Bolted flat to the side of a robot's watertight tub, this plate holds the inner ends of one track's axles in constant spray; 600 are needed a year. From the tub's centre (x rearward, z from the glass) it locates a 40 mm spigot at (243, 70.7), under an 85 mm flange with M6 screws at (±28.1, ±16.3) from it, 7.9 mm pilots at x -190, -20 and 150, z 68, and at x -142, -12 and 118, z 26.1, and a 10 mm idler axle at (-261.3, 51.6) that moves 5 mm forward and 16 mm back, pulled by a block on M4 screws at (-290, 51.6±10). M5 screws pass into the tub at x -140, -120, 60 and 80, z 55; no water may enter by these or the spigot, a stalled belt pulls with 440 N, and there is room from z 10 to 140.

Both faces have to seal, so the plate must be thick enough for a groove in each. I use 8 mm 6061-T6, laser cut to a long bar with a 44 mm radius nose round the spigot, then milled.

An oblong groove, 2.7 mm wide and 1.5 mm deep, runs round the spigot and its four screws on each face. It squeezes a 2 mm O-ring by a quarter while the plate still seats metal on metal. Two grooves back to back leave 5 mm of plate. The M5 holes have 9 mm counterbores, 1.2 mm deep, on both faces for small O-rings. With both faces alike, one plate fits either side of the robot.

The idler's slot is 10.2 mm wide and allows the full 21 mm of travel. The M4 holes for its block are tapped through the full 8 mm. Pilot holes are 8 mm. Four windows between the holes take out about 0.12 kg where the plate only lies against the tub.

CAD program (build123d, mm):

```python
"""Inner track plate. Both faces are alike: the O-rings of one seal against the tub's wall, those of the other under the flange and the screws' heads."""

import math
from build123d import *

CLEAR = {3: 3.4, 4: 4.5, 5: 5.5, 6: 6.6, 8: 8.4}
DRIVE_RING_PATH = (70, 48, 8)
GROOVE_W, GROOVE_DEPTH = 2.7, 1.5  # squeezed by a quarter
CROSS_RING, SWIVEL_RING, RING_SEAT_DEPTH = (6, 1.5), (7, 1.5), 1.2  # snug in counterbores round the screws, and squeezed by a fifth
CROSS_SEAT, SWIVEL_SEAT = (bore + 2 * cord for bore, cord in (CROSS_RING, SWIVEL_RING))
PROFILE_CORES = (-10, 10)
BELT_PITCH = 10
BELT_TEETH = 135
BELT_BACK = 7
DRIVE_TEETH, IDLER_TEETH, ROLLER_TEETH = 40, 28, 12
DRIVE_R, IDLER_R, ROLLER_R = (n * BELT_PITCH / math.tau for n in (DRIVE_TEETH, IDLER_TEETH, ROLLER_TEETH))
DRIVE_Z, IDLER_Z, ROLLER_Z = (r + BELT_BACK for r in (DRIVE_R, IDLER_R, ROLLER_R))
BELT_SLOPE = 2 * math.atan((DRIVE_R - IDLER_R) / 504.3)
WHEELBASE = (BELT_PITCH * BELT_TEETH - math.pi * (DRIVE_R + IDLER_R) - BELT_SLOPE * (DRIVE_R - IDLER_R)) / 2
DRIVE_X = 243
IDLER_X = DRIVE_X - WHEELBASE
ROLLERS_X = (-142, -12, 118)
SPACERS_X = (-190, -20, 150)
SPACER_Z = 68
PLATE_T, PLATE_X0, PLATE_Z0, PLATE_Z1 = 8, -298, 17, 78
WINDOWS, WINDOW_Z, WINDOW_H = ((-68, 76), (21, 56), (117, 52), (178, 36)), 52, 26  # in the inner plate: x, length
INNER_NOSE = 44
PILOT_HOLE = 8
TENSION_SLOT, TAKE_UP, SLACK_OFF = 10.2, 5, 16  # the belt's rib passes over the wheels' teeth once the idler is 12.6 back
BLOCK_X = -226
BLOCK_SCREWS = (-10, 10)
DRAW_X = -290  # the inner block, whose screw is keyed from the open front of the track
SPIGOT_D = 40
FLANGE_BOLTS = [(32.5 * math.cos(math.radians(a)), 32.5 * math.sin(math.radians(a))) for a in (30, 150, 210, 330)]
CROSS_X = (-130, 70)
CROSS_Z = 55
CROSS_SCREWS = [(x + u, CROSS_Z) for x in CROSS_X for u in PROFILE_CORES]


def circles(holes):
    """A sketch of holes (x, y, diameter)."""
    with BuildSketch() as sketch:
        for x, y, d in holes:
            with Locations((x, y)):
                Circle(d / 2)
    return sketch.sketch


def chassis_holes(spigot):
    """Holes (x, z, diameter) that the tub's side wall shares with the inner track plate."""
    return ([(DRIVE_X, DRIVE_Z, spigot)] + [(DRIVE_X + u, DRIVE_Z + w, CLEAR[6]) for u, w in FLANGE_BOLTS]
            + [(*at, CLEAR[5]) for at in CROSS_SCREWS])


def track_plate_outline(nose):
    """A bar with a round nose about the drive shaft; the sketch's y is the height above the glass."""
    with BuildSketch() as sketch:
        with Locations((PLATE_X0, PLATE_Z0)):
            Rectangle(DRIVE_X - PLATE_X0, PLATE_Z1 - PLATE_Z0, align=Align.MIN)
        with Locations((DRIVE_X, PLATE_Z0)):
            Rectangle(nose, DRIVE_Z - PLATE_Z0, align=Align.MIN)
        with Locations((DRIVE_X, DRIVE_Z)):
            Circle(nose)
        fillet(sketch.vertices().group_by(Axis.Y)[0].sort_by(Axis.X)[-1], nose)
        fillet([v for v in sketch.vertices() if v.X < PLATE_X0 + 1 or abs(v.Y - PLATE_Z1) < 0.01], 10)
        with Locations((IDLER_X + (SLACK_OFF - TAKE_UP) / 2, IDLER_Z)):
            SlotCenterToCenter(SLACK_OFF + TAKE_UP, TENSION_SLOT, mode=Mode.SUBTRACT)
    return sketch.sketch


PILOTS = [(x, SPACER_Z) for x in SPACERS_X] + [(x, ROLLER_Z) for x in ROLLERS_X]
BLOCK_TAPS, DRAW_TAPS = ([(x, IDLER_Z + w, 4) for w in BLOCK_SCREWS] for x in (BLOCK_X, DRAW_X))


def track_plate(nose, holes, windows=()):
    with BuildPart() as plate:
        with BuildSketch():
            add(track_plate_outline(nose))
            add(circles([(*at, PILOT_HOLE) for at in PILOTS] + holes), mode=Mode.SUBTRACT)
            for x, length in windows:
                with Locations((x, WINDOW_Z)):
                    RectangleRounded(length, WINDOW_H, 8, mode=Mode.SUBTRACT)
        extrude(amount=PLATE_T)
    return plate.part


def inner_plate_blank():
    return track_plate(INNER_NOSE, chassis_holes(SPIGOT_D) + DRAW_TAPS, WINDOWS)


length, high, corner = DRIVE_RING_PATH
with BuildPart() as plate:
    add(inner_plate_blank())
    with BuildSketch(Plane.XY, Plane.XY.offset(PLATE_T)), Locations((DRIVE_X, DRIVE_Z)):
        RectangleRounded(length + GROOVE_W, high + GROOVE_W, corner + GROOVE_W / 2)
        RectangleRounded(length - GROOVE_W, high - GROOVE_W, corner - GROOVE_W / 2, mode=Mode.SUBTRACT)
    extrude(amount=GROOVE_DEPTH, both=True, mode=Mode.SUBTRACT)
    with Locations(*[(*at, z) for at in CROSS_SCREWS for z in (0, PLATE_T)]):
        Cylinder(CROSS_SEAT / 2, 2 * RING_SEAT_DEPTH, mode=Mode.SUBTRACT)

result = plate.part
```
